A drone's port wing panel is closed from two skins of 0.9 mm polycarbonate that meet at the leading edge. Inboard of the airspeed probe, that edge needs backing, so that the skins meet true and stay together.

Distances run outboard from the panel's root. The root rib fills the first 6 mm, and the probe's mounting block begins at 414. The leading edge sweeps back 49 mm in the first 280 and goes on at the same angle. The section has 12% thickness and 3% camber; the wing is 39 thick at the root and 33.5 at 280, on chords of 325 and 280. Three ribs, at 50, 200 and 365, can have their noses cut back by up to 15 mm.

The lower skin is fitted first, and the upper one closes blind. Loads are air pressure at 20 m/s and bumps in transport. 150 a year.

Two 0.9 mm edges can't be glued to each other reliably, least of all blind. So I put a hollow nose inside them: a curved channel that both skins lap, reaching 10 mm behind the leading edge.

Its section tapers and is cambered, and it follows the sweep, which suits sintered PA12: no tool, and one continuous piece of 407 mm. It starts and ends 0.5 mm clear of the root rib and the probe's block.

The wall is 1.3 mm. The outside lies 0.18 inside the skins at the nose, so the skins' edges are held in line there. Further back another 0.2 opens up for glue, because the free side of a drawn sheet waves a little. It is bonded in the lower skin first and then guides the upper one home.

The part in CadQuery (millimetres):

```python
"""Port inner strip."""

import math
import cadquery as cq

SKIN = 0.9
EDGE = 0.6  # half the thickness of a trailing edge
SKIN_GAP = 0.18  # glue line between a skin and what is bonded to it
SLACK = 0.2  # more glue under wide faces, where a drawn sheet's free side waves
STRIP_T = 1.3
NOSE_STRIP = 10
RUN_OUT = 40
THICK_PLY = 6
LEAD_IN = 0.5
CHORD, WING_THICK = 325, 39
CAMBER = 0.25  # as a share of the thickness: NACA 3412
ROOT_ROW = (0, 0, CHORD, WING_THICK)  # station, leading edge, trailing edge, thickness
PANEL_ROWS = ((-RUN_OUT, -7, 324.5, 39.8), ROOT_ROW, (280, 49, 329, 33.5), (560, 98, 333, 28), (640, 115, 334, 26),
              (690, 134, 335, 23), (727, 160, 335, 19), (754, 193, 336, 14), (773, 238, 336, 8), (782.5, 295, 336, 2.5))
PITOT_Y = 429
PITOT_MOUNT_W = 30


def along(rows, at):
    """The row at a station, on curves that pass through the rows and never overshoot them."""
    rates = [[(v - u) / (b[0] - a[0]) for u, v in zip(a, b)] for a, b in zip(rows, rows[1:])]
    slopes = [rates[0], *([2 * p * q / (p + q) if p * q > 0 else 0 for p, q in zip(a, b)] for a, b in zip(rates, rates[1:])), rates[-1]]
    k = min(max(sum(r[0] <= at for r in rows) - 1, 0), len(rows) - 2)
    h = rows[k + 1][0] - rows[k][0]
    t = (at - rows[k][0]) / h
    return [(1 + 2 * t) * (1 - t) ** 2 * a + t * (1 - t) ** 2 * h * p + t * t * (3 - 2 * t) * b + t * t * (t - 1) * h * q
            for a, b, p, q in zip(rows[k], rows[k + 1], slopes[k], slopes[k + 1])]


def foil(s, thick, camber):
    """Height of a NACA four-digit surface over its chord at the share s; the lower surface has the camber turned round."""
    half = 5 * (0.2969 * math.sqrt(s) - 0.126 * s - 0.3516 * s ** 2 + 0.2843 * s ** 3 - 0.1036 * s ** 4)
    mean = s * (0.8 - s) / 0.16 if s < 0.4 else (1 - s) * (s + 0.2) / 0.36
    return thick * (half + camber * mean) + EDGE * s


def contour(row, camber, side, wall, sweep, end):
    """Points (x, z) of one surface from the nose to x = end, wall inside the outer one."""
    _, le, te, thick = row
    nose = wall * math.hypot(1, sweep)
    reach = (end - le - nose) / (te - le - nose - wall)
    points = [(le + nose, 0)]
    for k in range(1, 17):
        s = reach * (k / 16) ** 2
        high = foil(s, thick, side * camber)
        slope = math.atan2(foil(s + 1e-4, thick, side * camber) - high, 1e-4 * (te - le))
        points.append((le + nose + s * (te - le - nose - wall), side * (high - wall * (1 - (1 - 2 * s) * math.sin(slope)) / math.cos(slope))))
    return points


def aerofoil(y, row, camber, wall, sweep, end, slack):
    """A whole section at y, wall inside the skin's outside and slack more behind its nose, cut off at x = end."""
    upper, lower = ([(x, z - side * slack * min(max(x - row[1] - 1, 0) / 2, 1)) for x, z in contour(row, camber, side, wall, sweep, end)] for side in (1, -1))
    points = upper[::-1] + lower[1:]
    return (
        cq.Workplane("XZ", origin=(0, y, 0))
        .spline(points, parameters=list(range(len(points))), scale=False)
        .close()
        .val()
    )


def nose_strip(rows, stations, thick=STRIP_T):
    """Lines a port leading edge; it is bonded in the lower skin, and the upper one closes on it."""
    def form(wall, beyond):
        wires = []
        for y in stations:
            row, sweep = along(rows, y), along(rows, y + 0.5)[1] - along(rows, y - 0.5)[1]
            wires.append(aerofoil(-y, row, CAMBER, SKIN + SKIN_GAP + wall, sweep, row[1] + NOSE_STRIP + beyond, SLACK))
        return cq.Workplane(obj=cq.Solid.makeLoft(wires))

    return form(0, 0).cut(form(thick, 2))


start = THICK_PLY + LEAD_IN
end = PITOT_Y - PITOT_MOUNT_W / 2 - LEAD_IN

result = nose_strip(PANEL_ROWS, [start + (end - start) * k / 4 for k in range(5)])
```
